Design the guard that closes the end of the gap between a sliding carriage and its beam, where fingers could reach a rack and pinion. One goes at each end of the carriage, so 120 a year.

It belongs to the carriage and travels 1,220 mm along the beam at up to 377 mm/s. Datum is the carriage plate's rear face, with heights from the top of a horizontal shield that closes the gap below. The beam's face is 72 mm away and begins 17 mm up. A rail pad stands on it with its face at 60.5 mm, from 11 to 61 mm high. The rail on the pad has its face at 31.5 mm, from 19 to 53 mm high. A cap on the beam, 2 mm proud, passes between 69 and 169 mm. Another pad begins at 177 mm, its face also at 60.5 mm. The rail on it has its face at 31.5 mm, and end stops on it, from 180 to 224 mm high, pass 8.5 mm from the carriage.

Gaps to beam, lower pad and rail may not exceed 4 mm, and nothing may touch. Allow for a hand pushing with 150 N.

The guard has to follow a stepped profile closely, and a flat plate cut to that profile does it in one piece. I laser-cut it from 5 mm S355, weld its straight edge to the carriage plate and paint it with the carriage.

The outline keeps 4 mm from beam, pad and rail. That puts its edges at 68, 56.5 and 27.5 mm from the carriage. The beam's cap still passes with 2 mm to spare. The plate is 172 mm high, which leaves 5 mm below the upper pad.

Above that, 31.5 mm stay open between the carriage and the upper rail, enough for a hand, and the pinion's axis comes within 90 mm of one guard and 400 mm of the other, where a slot that wide calls for 850 mm (ISO 13857). The end stops bar a taller plate, so each guard has a lid of the same 5 mm steel, 68 mm wide, welded to the plate and the carriage level with the plate's top edge. It keeps a hand in that slot from reaching down to the pinion, and runs inward to 3 mm short of the nearest upper bearing block, which fills the slot from there. That takes 330 mm at the first guard and 162 mm at the other. The two are therefore of opposite hands, 60 of each a year, and the model below is the first.

The weakest place is the tongue under the rail, 15 mm high and 29 mm long. A 150 N push at its tip gives 150 x 29 / (15 x 25 / 6) = 70 MPa and bends it by less than 0.1 mm, so it cannot swing into the rail. At the lid's free edge the same push, borne by only 68 mm of its length, gives 150 x 68 / (68 x 25 / 6) = 36 MPa. All the plate's free corners but the lowest are rounded to 2 mm.

The part in build123d (millimetres):

```python
"""Rack guard. Closes the gap between carriage and beam at one end, and follows the lower rail and its pad.

A lid at its top edge keeps a hand above it from the pinion.

Drawn lying flat: x runs from the carriage toward the beam, y up from the shield, z inward along the beam.
"""

import math
from collections import namedtuple
from build123d import *

GRIND = 0.5  # stock on a seat that is ground after welding
Guide = namedtuple("Guide", "w h pitch sunk block_w block_l top under across along")
G35 = Guide(34, 29, 80, 12, 70, 112, 55, 7.5, 50, 50)  # profile rail, ISO 12090 size 35
CHEEK_T = 35
CHEEK_BACK = G35.h - G35.top
BEAM_W = 140
BEAM_BACK = CHEEK_BACK - CHEEK_T
BEAM_FRONT = BEAM_BACK - BEAM_W
PAD_W, PAD_T = 50, 12 - GRIND
LOWER_Z = 847
RAIL_Y = BEAM_FRONT - PAD_T
NIP_GAP = 4
RACK_GUARD_T = 5
RACK_GUARD_Z = (811, 983)
RACK_LID_L = 330  # to the nearest upper block; the other guard is a mirror image with a lid of 162
BLOCK_PAD_T = 6 - GRIND
CARRIAGE_BACK = RAIL_Y - G35.top - BLOCK_PAD_T


def size_of(span):
    return abs(span[1] - span[0])


def outline(*points):
    """A face through corners (x, y) or (x, y, radius)."""
    edges, tips = [], []
    for before, corner, after in zip(points[-1:] + points, points, points[1:] + points):
        at = Vector(corner[:2])
        if len(corner) == 2:
            tips.append((at, at))
            continue
        u, v = ((Vector(p[:2]) - at).normalized() for p in (before, after))
        half = math.radians(u.get_angle(v)) / 2
        tips.append((at + u * (corner[2] / math.tan(half)), at + v * (corner[2] / math.tan(half))))
        edges.append(Edge.make_three_point_arc(tips[-1][0], at + (u + v).normalized() * (corner[2] / math.sin(half) - corner[2]), tips[-1][1]))
    edges += [Edge.make_line(a[1], b[0]) for a, b in zip(tips, tips[1:] + tips) if (a[1] - b[0]).length > 1e-6]
    face = Face(Wire.combine(edges)[0])
    return face if face.normal_at().Z > 0 else -face


beam, pad, rail = (y - NIP_GAP - CARRIAGE_BACK for y in (BEAM_FRONT, RAIL_Y, RAIL_Y - G35.h))
low, high, over = (LOWER_Z - RACK_GUARD_Z[0] + s * (width / 2 + NIP_GAP) for s, width in ((-1, G35.w), (1, G35.w), (1, PAD_W)))
top = size_of(RACK_GUARD_Z)
with BuildPart() as part:
    with BuildSketch():
        add(outline((0, 0), (pad, 0), (pad, low, 2), (rail, low, 2), (rail, high, 2), (pad, high, 2), (pad, over, 2), (beam, over, 2), (beam, top, 2), (0, top)))
    extrude(amount=RACK_GUARD_T)
    with Locations((0, top - RACK_GUARD_T, RACK_GUARD_T)):  # the lid
        Box(beam, RACK_GUARD_T, RACK_LID_L, align=(Align.MIN, Align.MIN, Align.MIN))

result = part.part
```
